Needed: the small half of a compound gear in a servo's train, 3,000 a year. It turns freely on a fixed 1 mm steel pin, in grease, at up to 4,400 rpm.

Datum is the face of the thrust shim behind it. Another gear's end face lies 2.0 mm in front, and the compound gear needs a little end float between the two.

A separate wheel, 0.7 mm thick, is fixed on the pinion from 0 to 0.7 mm and drives it. The wheel's bore is 2.2 mm, with seven inner teeth that reach in to 1.9 mm and follow the gaps of a 7-tooth, module 0.3 gear with profile shift +0.5. From 1.0 to 1.7 mm the pinion drives a 22-tooth wheel of module 0.3, 20°, shift -0.5, on centres of 4.35 mm. Torque at stall is about 26 N·mm, or 29 N·mm if nothing is lost between the motor and this gear.

Seven teeth of module 0.3 with a +0.5 shift follow from the centres and from the wheel's bore. They are topped to 2.9 mm across, because at the full 3.0 mm they would end in a point.

The same teeth do two jobs. At the rear, over 0.7 mm, they are ground down to stubs 2.215 mm across; the wheel presses on these by 0.015 mm and is centred by them, while its inner teeth drive against their flanks. The full teeth begin there as a shoulder that stops the wheel. They run on for 1.27 mm and cover the driven wheel at both sides.

The bore is 1.03 mm, for 0.03 mm of play on the pin. Under the 1.65 mm tooth roots that leaves a rim of 0.31 mm. The length of 1.97 mm gives 0.03 mm of end float.

The part is turned and hobbed in 16MnCr5, then case-hardened so that the small teeth resist wear, and ground. A 0.08 mm lead-in starts the wheel.

The part in CadQuery (millimetres):

```python
"""Fast pinion."""

import cadquery as cq
from math import acos, cos, pi, radians, sin, tan

FLOOR_LEVEL = 9
MODULE = 0.3
PINION_TEETH = 7
PRESSURE_ANGLE, SHIFT, TOPPING, BACKLASH = 20, 0.5, 0.05, 0.02  # pinions are shifted out and topped, wheels shifted in
FAST_FACE = 0.7
FAST_BORE = 2.2
PRESS = 0.015
LEAD_IN = 0.08
WHEEL_GAP = 0.3
END_PLAY = 0.03
SHIM_THICK = 0.15
SECOND_PIN_D = 1
GEAR_PLAY = 0.03
GEAR_1_LEVEL = FLOOR_LEVEL + SHIM_THICK
GEAR_3_LEVEL = GEAR_1_LEVEL + 2 * (FAST_FACE + WHEEL_GAP)
FAST_PINION_LONG = GEAR_3_LEVEL - GEAR_1_LEVEL - END_PLAY


def polar(r, angle):
    return r * cos(angle), r * sin(angle)


def tip_d(teeth, shift):
    return MODULE * (teeth + 2 + 2 * shift) - (2 * TOPPING if shift > 0 else 0)


def involute(module, teeth, shift, angle, thinned, root_d, outside_d):
    """A toothed outline with one tooth on +x. The root is fully rounded only if that round ends under the base circle.
    On this pinion it would not, so the gap ends on the root circle with sharp corners, where the hob leaves a small radius."""
    pitch, angle, root, tip = module * teeth / 2, radians(angle), root_d / 2, outside_d / 2
    base, step = pitch * cos(angle), 2 * pi / teeth
    start = max(base, root)
    middle = (start + tip) / 2

    def half(r):
        lean = acos(min(base / r, 1))
        return (module * (pi / 2 + 2 * shift * tan(angle)) - thinned) / (2 * pitch) + tan(angle) - angle - tan(lean) + lean

    rounded = root / (1 - sin(step / 2 - half(start)))
    foot = rounded if rounded < start else root
    outline = cq.Workplane("XY").moveTo(*polar(foot, -half(start)))
    for a in (k * step for k in range(teeth)):
        if root < start:
            outline = outline.lineTo(*polar(start, a - half(start)))
        outline = (
            outline.threePointArc(polar(middle, a - half(middle)), polar(tip, a - half(tip)))
            .threePointArc(polar(tip, a), polar(tip, a + half(tip)))
            .threePointArc(polar(middle, a + half(middle)), polar(start, a + half(start)))
        )
        if root < start:
            outline = outline.lineTo(*polar(foot, a + half(start)))
        outline = outline.threePointArc(polar(root, a + step / 2), polar(foot, a + step - half(start)))
    return outline.close()


def gear_outline(teeth, shift):
    return involute(MODULE, teeth, shift, PRESSURE_ANGLE, BACKLASH, MODULE * (teeth + 2 * shift - 2.5), tip_d(teeth, shift))


def turned(*profile):
    """A solid of revolution about z, from (radius, z) corners."""
    return cq.Workplane("XZ").polyline(profile).close().revolve(360, (0, 0, 0), (0, 1, 0))


teeth = PINION_TEETH
long = FAST_PINION_LONG
seat_long = FAST_FACE
wheel_bore = FAST_BORE
pin_d = SECOND_PIN_D

seat_r, tip_r, bore_r = (wheel_bore + PRESS) / 2, tip_d(teeth, SHIFT), (pin_d + GEAR_PLAY) / 2
blank = turned((bore_r, 0), (seat_r - LEAD_IN, 0), (seat_r, LEAD_IN), (seat_r, seat_long), (tip_r, seat_long), (tip_r, long), (bore_r, long))

result = gear_outline(teeth, SHIFT).extrude(long).intersect(blank)
```
